- Datum: the rear face of a robot joint's reducer. Distances run backward from it.
- The reducer's hollow input stands out 10 mm. It is 70 mm across with a 50 mm bore, and has two opposite flats for screws at 7 mm.
- The part carries a motor rotor of 98 mm bore from 12 to 46 mm, and a 60 x 78 x 10 bearing from 54 to 64 mm.
- It drives a brake hub from 68.5 to 87 mm, with a 59 mm bore and two flats 57.7 mm apart.
- Behind the hub an encoder ring, M57 x 0.5, must clamp the hub. Its thread ends at 91.7 mm.
- A cable tube 41 mm across passes through the middle and turns at another speed.
- 2,120 rpm; about 17 N m from the motor at its peak, 12 N m from the brake.
- 600 a year.

One shaft joins gear, motor, bearing, brake and encoder, so its diameters must run true to each other. I turn it from hollow C45 bar, mill the flats and grind only the bearing seat.

The front socket is 69.96 mm, pressed on the 70 mm input, and two M4 set screws on the input's flats lock it. The 50 mm bore continues the reducer's and leaves 4.5 mm round the cable tube. A 102 mm collar stops the rotor, which is bonded on a 97.96 mm seat.

Behind it the shaft steps down, so each piece slides on from the rear. The bearing seat is 60.02 mm, a press fit against a 64 mm shoulder. The brake's flats are 57.6 mm across and end in a shoulder. The hub stands 0.3 mm beyond the end of its seat, so the encoder ring clamps the hub and not the shaft. A 1.5 mm undercut lets the short thread run out.

The part in FreeCAD (millimetres):

```python
"""Rotor shaft 50. The brief's datum, the reducer's rear face, lies at z = -48, and backward is -z."""

import math
import FreeCAD as App
import Part
from FreeCAD import Vector

SEAT_OVER = 0.02  # a bearing seat is m5
LEAD_IN = 0.5
INPUT_END = 10  # the reducer's input shaft stands so far out of its back
SPRING_ROOM = 1.5  # fitted height of the wave spring
SHAFT_THREAD = 3.5  # its length
UNDERCUT = (1.5, 0.4)  # width and depth, behind such a thread

body = (182, 48)  # diameter, depth behind the seat
shaft = (50, 60, 70)  # bore, diameter, diameter of the input end
stator = (150, 30, 7.5, 116, 3)  # diameter, stack, end winding, bore, bare rim
rotor_bore = 98
bearing = (60, 78, 10)  # bore, diameter, width
brake = (140, 19, 128, 35)  # diameter, thickness, bolt circle, length of its screws

back = -body[1]
rotor_front = back - INPUT_END - 2
stack_front = rotor_front - 2
stack_back = stack_front - stator[1]
wall_front = stack_back - stator[2] - 2.5
bearing_back = wall_front - bearing[2]
wall_back = bearing_back - SPRING_ROOM - 2
brake_back = wall_back - brake[1]
socket_d = max(shaft[2] + 8, rotor_bore + 4)  # the rotor shaft's end round the reducer's input
flats, flats_end = bearing[0] - 2.4, wall_back - 1  # across the flats that drive the brake disc, and their shoulder
hub_back = brake_back - 0.5  # the motor's encoder ring clamps the brake's hub against that shoulder
shaft_thread, shaft_end = bearing[0] - 3, hub_back + 0.3 - UNDERCUT[0] - SHAFT_THREAD

SET_SCREW_M, SET_SCREW_BACK = 4, 7  # behind the reducer


def chamfered(profile):
    """The corners of an outline; a third number on a point is its chamfer."""
    points = []
    for before, (x, y, *size), after in zip(profile[-1:] + profile[:-1], profile, profile[1:] + profile[:1]):
        if not size:
            points.append((x, y))
        for near in (before, after) if size else ():
            share = size[0] / math.hypot(near[0] - x, near[1] - y)
            points.append((x + (near[0] - x) * share, y + (near[1] - y) * share))
    return points


def half_section(profile):
    """The face of a turned shape, from its (radius, z) outline."""
    points = [Vector(r, 0, z) for r, z in chamfered(profile)]
    return Part.Face(Part.makePolygon(points + points[:1]))


front, floor, end, shoulder = back - 1.5, back - INPUT_END, shaft_end, shaft_end + SHAFT_THREAD + UNDERCUT[0]
socket, rotor, journal = shaft[2] / 2 - 0.02, rotor_bore / 2 - 0.02, bearing[0] / 2  # pressed, bonded, pressed
thread_r = shaft_thread / 2
groove_r = thread_r - UNDERCUT[1]  # the groove behind the thread

profile = [
    (socket, front, LEAD_IN),
    (socket_d / 2, front, LEAD_IN),
    (socket_d / 2, rotor_front),
    (rotor, rotor_front),
    (rotor, stack_back - 4),
    (journal + 2, stack_back - 5),
    (journal + 2, wall_front),
    (journal + SEAT_OVER / 2, wall_front),
    (journal + SEAT_OVER / 2, bearing_back + 1),
    (journal - 0.5, bearing_back),
    (journal - 0.5, shoulder, 0.3),
    (groove_r, shoulder),
    (groove_r, shoulder - UNDERCUT[0]),
    (thread_r, shoulder - UNDERCUT[0]),
    (thread_r, end, 0.3),
    (shaft[0] / 2, end, 0.3),
    (shaft[0] / 2, floor),
    (socket, floor),
]
result = half_section(profile).revolve(Vector(0, 0, 0), Vector(0, 0, 1), 360)

for side in (1, -1):
    # flats for the brake disc
    flat = Part.makeBox(bearing[0], 4, brake[1],
                        Vector(-bearing[0] / 2, side * (flats / 2 + 2) - 2, flats_end - brake[1]))
    # set screws, drilled from 1 mm outside to 1 mm inside the wall
    screw = Part.makeCylinder(SET_SCREW_M / 2, (socket_d - shaft[2]) / 2 + 2,
                              Vector(0, side * (socket_d / 2 + 1), back - SET_SCREW_BACK), Vector(0, -side, 0))
    result = result.cut(flat).cut(screw)

Part.show(result)
```
